Under the balance's pan sits a saddle that sinks 1 mm when someone leans on it. Two equal leaves, 40 mm apart in height, must guide it straight down without friction. You design the leaf.

Take the pan's axis as the datum. The leaf joins two uprights, one fixed and one sinking. Their end faces run from 22 to 30 mm left and right of the axis, each with two M3 threads at 26 mm, 3.5 mm to front and rear. On the axis an 8.5 mm bolt head passes through the lower leaf and an 8 mm post through the upper one; neither may touch. The weighing cell's leg stands 7.5 mm behind the axis.

A load of 10.8 N may stand 30 mm off centre in any direction. At 1 mm of travel the pair may add at most 4 N, or the stop below takes over too late. Indoor use; 8,000 leaves a year.

The leaf must be soft up and down, yet stiff in its own plane. A flat strip does both. It is laser-cut from hard 301 spring steel, which is flat and springy as bought.

Thickness decides the force. Between the uprights 44 mm are free, so a leaf 14 mm wide and 0.38 mm thick has 190,000 x 14 x 0.38³ / 44³ = 1.7 N/mm. The pair adds 3.4 N at 1 mm; at 0.5 mm thick it would be 7.8 N. The bending stress is 3 x 190,000 x 0.38 x 1 / 44² = 112 MPa, low for this steel.

An off-centre load puts 10.8 x 30 / 40 = 8 N into each leaf's plane. Even if the whole leaf were as narrow as the 4.5 mm left beside its central hole, it would buckle only near 20 N (π² x 190,000 x 0.0206 / 44²).

That hole is 9.5 mm, 0.5 mm clear of the bolt head all round. The width leaves 0.5 mm to the cell's leg.

CAD program (build123d, mm):

```python
"""Guard leaf. The pair takes the moment of a load off centre without friction."""

from build123d import *

CUT = Mode.SUBTRACT
SIDES = (-1, 1)
angle_t = 8
saddle_w = 14
guard_x = 30
leaf_t = 0.38
leaf_hole = 9.5
leaf_screw_y = 3.5


def outline(corners):
    """A sketch through corners (u, v) or (u, v, radius)."""
    with BuildSketch() as sketch:
        Polygon(*[c[:2] for c in corners], align=None)
        for u, v, r in (c for c in corners if len(c) > 2):
            fillet(sketch.vertices().sort_by_distance((u, v, 0))[0], r)
    return sketch.sketch


def patch(u0, u1, v0, v1, r=0):
    return outline([(u, v, r) if r else (u, v) for u, v in ((u0, v0), (u1, v0), (u1, v1), (u0, v1))])


def centred(size, at=(0, 0), r=0):
    return patch(at[0] - size[0] / 2, at[0] + size[0] / 2, at[1] - size[1] / 2, at[1] + size[1] / 2, r)


def discs(spots, d):
    with BuildSketch() as sketch:
        with Locations(*spots):
            Circle(d / 2)
    return sketch.sketch


def prism(sketch, start, end, taper=0, mode=Mode.ADD, plane=Plane.XY):
    """Extrudes a sketch from one level of a plane to another, narrowing by the taper."""
    solids = [Solid.extrude(face, (0, 0, abs(end - start))) for face in sketch.faces()]
    if taper:
        solids = [s.draft([f for f in s.faces() if abs(f.normal_at().Z) < 0.5], Plane.XY, taper) for s in solids]
    solids = [plane.offset(start) * (s if end > start else s.mirror(Plane.XY)) for s in solids]
    return solids[0] if mode == Mode.PRIVATE else add(solids, mode=mode)


leaf_screws = [(angle_t / 2, s * leaf_screw_y) for s in SIDES]
leaf_x = guard_x - angle_t / 2

with BuildPart() as leaf:
    prism(centred((2 * guard_x, saddle_w), r=1), 0, leaf_t)
    prism(discs([(0, 0)], leaf_hole) + discs([(s * leaf_x, y) for s in SIDES for _, y in leaf_screws], 3.2), 0, leaf_t, mode=CUT)

result = leaf.part
```
